The roots of two folding blades lie in a propeller hub that is open at the top, and this part closes it. From the hub's centre, the pivots are 6 mm shoulder screws at 38 mm to either side, with 10 mm heads on top. Their 20 mm shoulders pass a 4 mm jaw, a 12 mm gap and then this part. It rests on a central block of 48 × 28 mm, held by four M4 screws on a 26 mm circle at 45° to the pivots' line. Disc springs, 15 mm across, press on its underside round each pivot with 250 N. At 3,400 rpm it takes half of each blade's 1.8 kN pull, outward through the pivot. It runs in open air and rain. Yearly need: 240.

The shoulder screws leave exactly 4 mm for this plate, so that is its thickness. I mill it from 6061-T6 plate and ream the pivot holes to 6 mm, since any play there would unbalance the propeller.

Each pivot pulls outward with 900 N. On 6 × 4 mm that is 38 MPa, and 8 mm of metal remain between hole and end. The springs push up, but the heads of the shoulder screws hold the plate down right there, so it hardly bends.

The outline is a slim lens, 98 mm long and 34 mm wide. Its ends are rounded to 11 mm, which covers the disc springs all round, and its long arcs are widest over the block, where the four M4 screws pass. The upper edge has a 1 mm chamfer.

The model, in OpenSCAD:

```openscad
// Hub plate.

$fn = 96;

CLEAR_4 = 4.5;  // clearance hole for M4
HUB_SCREW_R = 13;
PIVOT_R = 38;
PIVOT_D = 6;
JAW_T = 4;
HUB_END_R = 11;
HUB_HALF = 17;
HUB_PLATE_EDGE = 1;
eps = 0.01;

// Points along an arc, without its last one, where the next arc starts.
function arc(centre, r, from, to, n = $fn / 2) =
    [for (i = [0:n - 1])
        let (a = from + (to - from) * i / n)
        centre + r * [cos(a), sin(a)]];

// A lens: two long arcs that run into the round ends.
module hub_outline(inset = 0) {
    flank = (pow(PIVOT_R, 2) + pow(HUB_HALF, 2) - pow(HUB_END_R, 2))
        / (2 * (HUB_HALF - HUB_END_R));
    angle = asin(PIVOT_R / (flank - HUB_END_R));
    polygon(concat(
        arc([PIVOT_R, 0], HUB_END_R - inset, angle - 90, 90 - angle),
        arc([0, HUB_HALF - flank], flank - inset, 90 - angle, 90 + angle),
        arc([-PIVOT_R, 0], HUB_END_R - inset, 90 + angle, 270 - angle),
        arc([0, flank - HUB_HALF], flank - inset, 270 - angle, 270 + angle)
    ));
}

module hub_holes(depth) {
    for (a = [45:90:315])
        rotate([0, 0, a])
            translate([HUB_SCREW_R, 0, -eps])
                cylinder(d = CLEAR_4, h = depth + 2 * eps);
    for (x = [PIVOT_R, -PIVOT_R])
        translate([x, 0, -eps])
            cylinder(d = PIVOT_D, h = depth + 2 * eps);
}

difference() {
    // The top edge is chamfered.
    hull() {
        linear_extrude(JAW_T - HUB_PLATE_EDGE) hub_outline();
        linear_extrude(JAW_T) hub_outline(HUB_PLATE_EDGE);
    }
    hub_holes(JAW_T);
}
```
